This part closes the top of a welded steel mast and carries the bolted-on shoulder frame of a serving robot. From the mast's axis, four 20 mm square posts are centred at 45 mm each way and are welded to its underside. The frame's foot, 146 mm wide, lies on top, with clearance holes for M6 screws at 62 mm to each side and 28 mm to front and back. The screws enter from above and must tighten with one tool, from above. One 4 mm cable comes up the axis and goes on through a 20 mm hole in the foot. When a guest leans on the tray, a screw pulls with up to 1.5 kN. The maker needs 200 a year.

Since the screws are tightened with one tool, the plate itself has to hold the threads. At 6 mm thick it gives M6 one full diameter of engagement. It is mild steel, so it welds straight to the posts.

The outline is 146 x 116 mm. The width matches the foot above and leaves 11 mm of metal outside each screw's centre. Each screw sits about 10 mm from the corner of a post, so the pull reaches the post over a short overhang.

A 25 mm hole in the middle passes the cable; its edge lies outside that of the 20 mm hole above, so the cable keeps clear of it. Two 50 x 24 mm windows between the posts take out about 0.1 kg. Everything is laser cut from flat sheet; the four holes are tapped after welding, so heat and spatter can't spoil the threads.

The part in FreeCAD (millimetres):

```python
"""Top plate."""

import FreeCAD as App
import Part
from FreeCAD import Vector

SIDES = (1, -1)  # left, right


def four(x, y, centre=(0, 0)):
    return [(centre[0] + i * x, centre[1] + j * y) for j in (-1, 1) for i in SIDES]


GROMMET_HOLE = 25
TOP_PLATE = (146, 116, 6)
TOP_T = 6
SADDLE_SCREWS = four(62, 28)
TOP_WINDOWS = {(50, 24, 8): [(0, s * 34) for s in SIDES]}


def rounded_block(width, length, radius, x=0, y=0):
    """A block as thick as the plate, centred on (x, y), with rounded corners."""
    block = Part.makeBox(width, length, TOP_T, Vector(x - width / 2, y - length / 2, 0))
    corners = [e for e in block.Edges if e.BoundBox.ZLength > TOP_T / 2]
    return block.makeFillet(radius, corners)


def holes(shape, *tables):
    """Cuts round holes, {diameter: places}, out of the shape."""
    for table in tables:
        for d, places in table.items():
            for x, y in places:
                shape = shape.cut(Part.makeCylinder(d / 2, TOP_T, Vector(x, y, 0)))
    return shape


def windows(shape, table):
    """Cuts rounded windows, {(width, length, corner radius): places}, out of the shape."""
    for size, places in table.items():
        for x, y in places:
            shape = shape.cut(rounded_block(*size, x, y))
    return shape


plate = rounded_block(*TOP_PLATE)
plate = holes(plate, {6: SADDLE_SCREWS, GROMMET_HOLE: [(0, 0)]})
plate = windows(plate, TOP_WINDOWS)

result = plate
Part.show(result)
```
